A robot's shoulder motors stick out sideways in a plant where castings are washed. Each needs a guard against spray from above and against knocks. Distances run back from the motor's mounting face and out from its axis, in mm.

- Motor: 174 square, 321 long, with a 20 thick flange at the front.
- On top, two bosses with M8 threads end 96 above the axis: one 50 back and 22 to one side, the other 205 back and 22 to the other side.
- Plugs and leads leave underneath, down to 112 below the axis.
- On one side, two more bosses, which this guard doesn't use, end 96 from the axis.
- A separate flat plate will be welded on to close the rear.
- The motor must lose its heat and be quick to uncover.
- Left and right motors are alike: 800 guards a year.

Water comes from above and leads leave below, so the guard is a tunnel with an open underside. One strip of 2 mm DC01, laser-cut and given six bends of 45°, makes it, with no tool beyond the brake. Sloped corners shed water and stiffen the thin sheet.

It is 226 mm wide and 196 mm high. The top lies on the two bosses and two M8 screws hold it. With these out, the guard slides off to the rear. At the sides 24 mm of air stays beside the motor (15 mm at the two side bosses), and the open bottom lets that air circulate.

It starts 25 mm back, just behind the motor's flange, and ends at 345 mm, 24 mm past the motor. The square-cut rear edge gives the end plate a flat seat for welding. The top also has a 40 mm hole for a bought plug. The holes lie off centre, so a mirrored guard would miss the bosses; but the two motors are alike, not mirrored, so one part serves both sides.

The model, in CadQuery:

```python
"""Shoulder hood. Z runs forward along the motor's axis and is 0 at its mounting face, so the hood lies at negative Z; Y is up."""

import math
import cadquery as cq

SHEET, SHEET_R, EDGE_BREAK = 2, 2, 0.4
CLEAR = {4: 4.5, 6: 6.6, 8: 9, 10: 11, 12: 13.5, 16: 17.5, 20: 22}
MOTOR_BOSS = 96
HOOD_SCREWS = [(22, -50), (-22, -205)]
HOOD_W, HOOD_CORNER, HOOD_FROM, HOOD_TO, HOOD_PLUG_D = 226, 30, 25, 345, 40
HOOD_PLUG = (15, -250)
HOOD_TOP = MOTOR_BOSS + SHEET


def octagon(w, h, corner):
    x, y = w / 2, h / 2
    return [(x - corner, -y), (x, corner - y), (x, y - corner), (x - corner, y), (corner - x, y), (-x, y - corner), (-x, corner - y), (corner - x, -y)]


Z = cq.Vector(0, 0, 1)


def inset(points, by):
    """An open line, moved to its left."""
    ways = [(cq.Vector(*b, 0) - cq.Vector(*a, 0)).normalized() for a, b in zip(points, points[1:])]
    moved = [cq.Vector(*p, 0) + Z.cross(u + v) * (by / (1 + u.dot(v))) for p, u, v in zip(points, ways[:1] + ways, ways + ways[-1:])]
    return [(p.x, p.y) for p in moved]


def standing_at(points):
    """Picks the edges along Z that stand on these points."""
    return lambda edge: any(math.dist((edge.Center().x, edge.Center().y), p) < 0.01 for p in points)


outer = octagon(HOOD_W, 2 * HOOD_TOP, HOOD_CORNER)
inner = inset(outer, SHEET)

# the folded sheet, open at the bottom
part = (
    cq.Workplane("XY", origin=(0, 0, -HOOD_TO))
    .polyline(outer + inner[::-1])
    .close()
    .extrude(HOOD_TO - HOOD_FROM)
)
part = part.edges("|Z").filter(standing_at(outer[1:-1])).fillet(SHEET_R + SHEET)
part = part.edges("|Z").filter(standing_at(inner[1:-1])).fillet(SHEET_R)

# the cut edges on both ends and along the opening
free = part.edges("|Z").filter(standing_at([outer[0], inner[0], outer[-1], inner[-1]]))
ends = part.edges("<Z or >Z")
part = part.newObject(ends.vals() + free.vals()).chamfer(EDGE_BREAK)

# screw holes and plug hole in the top flat
top = cq.Workplane("XZ", origin=(0, HOOD_TOP, 0))
part = part.cut(top.pushPoints(HOOD_SCREWS).circle(CLEAR[8] / 2).extrude(SHEET))
part = part.cut(top.pushPoints([HOOD_PLUG]).circle(HOOD_PLUG_D / 2).extrude(SHEET))

result = part
```
